Six circuit boards of a test rover sit on one removable carrier inside the body, above the battery.

- Boards: each 120 x 84 mm, four 3.2 mm holes at 110 x 74 mm, held 10 mm above the ledges' top faces. Centres at x ±72 and y −97, 0 and 97 from the carrier's middle.
- Supports: two ledges, flat from x ±139.5 outward, where their bends end. M4 screws come up through them at x ±154, y ±130; there is no access for a nut from above once the boards are on.
- The battery's straps lie 4 mm under the ledges' top faces and must not be touched.
- Plugs are pressed on from above, with up to 20 N.
- Weight matters.
- Two a year.

This can stay a flat sheet: the ledges hold its sides and the boards need only one level. I laser-cut it from 2 mm 5052, 330 x 300 mm, so that it rests 25.5 mm on each ledge.

All threads are pressed in. Four 5.4 mm holes take clinch nuts for the screws from below, and twenty-four 4.2 mm holes take standoffs for the boards. Nothing then has to be held from above.

Under each board an 86 x 54 mm window saves weight, about 28 % of the sheet in all. The standoffs keep at least 10 mm from its edges.

The windows cost stiffness, so I check the plug force on a strip with only the 138 mm of width left between them. 20 N in the middle of 308 mm bends it by 1.9 mm. That stays inside the 4 mm above the battery's straps.

The model, in CadQuery:

```python
"""Tray. Its middle lies at x = 0, y = -5, and its underside on z = 0."""

import cadquery as cq

CLINCH_HOLE_D = 5.4  # for self-clinching nuts M4
TRAY, TRAY_Y, TRAY_T, TRAY_SCREW_X, TRAY_SCREW_Y = (330, 300), -5, 2, 154, 130
BOARD = (120, 84)
BOARD_HOLES = (110, 74)
DRIVERS_AT, POWER_AT, COMPUTER_AT = ((72, -5), (-72, -5), (72, -102), (-72, -102)), (-72, 92), (72, 92)
SIDES = (1, -1)


def board_holes(centre=(0, 0)):
    x, y = centre
    return [(x + i * BOARD_HOLES[0] / 2, y + j * BOARD_HOLES[1] / 2) for i in SIDES for j in SIDES]


boards = [*DRIVERS_AT, POWER_AT, COMPUTER_AT]

windows = (
    cq.Workplane("XY")
    .pushPoints(boards)
    .rect(BOARD[0] - 34, BOARD[1] - 30)
    .extrude(TRAY_T)
    .edges("|Z")
    .fillet(8)
)

tray = (
    cq.Workplane("XY", origin=(0, TRAY_Y, 0))
    .rect(*TRAY)
    .extrude(TRAY_T)
    .edges("|Z")
    .fillet(6)
    .cut(windows)
    .faces(">Z")
    .workplane(origin=(0, TRAY_Y, 0))
    .rect(2 * TRAY_SCREW_X, 2 * TRAY_SCREW_Y, forConstruction=True)
    .vertices()
    .hole(CLINCH_HOLE_D)
    .faces(">Z")
    .workplane(origin=(0, 0, 0))
    .pushPoints([hole for centre in boards for hole in board_holes(centre)])
    .hole(4.2)  # for self-clinching standoffs M3
)

result = tray
```
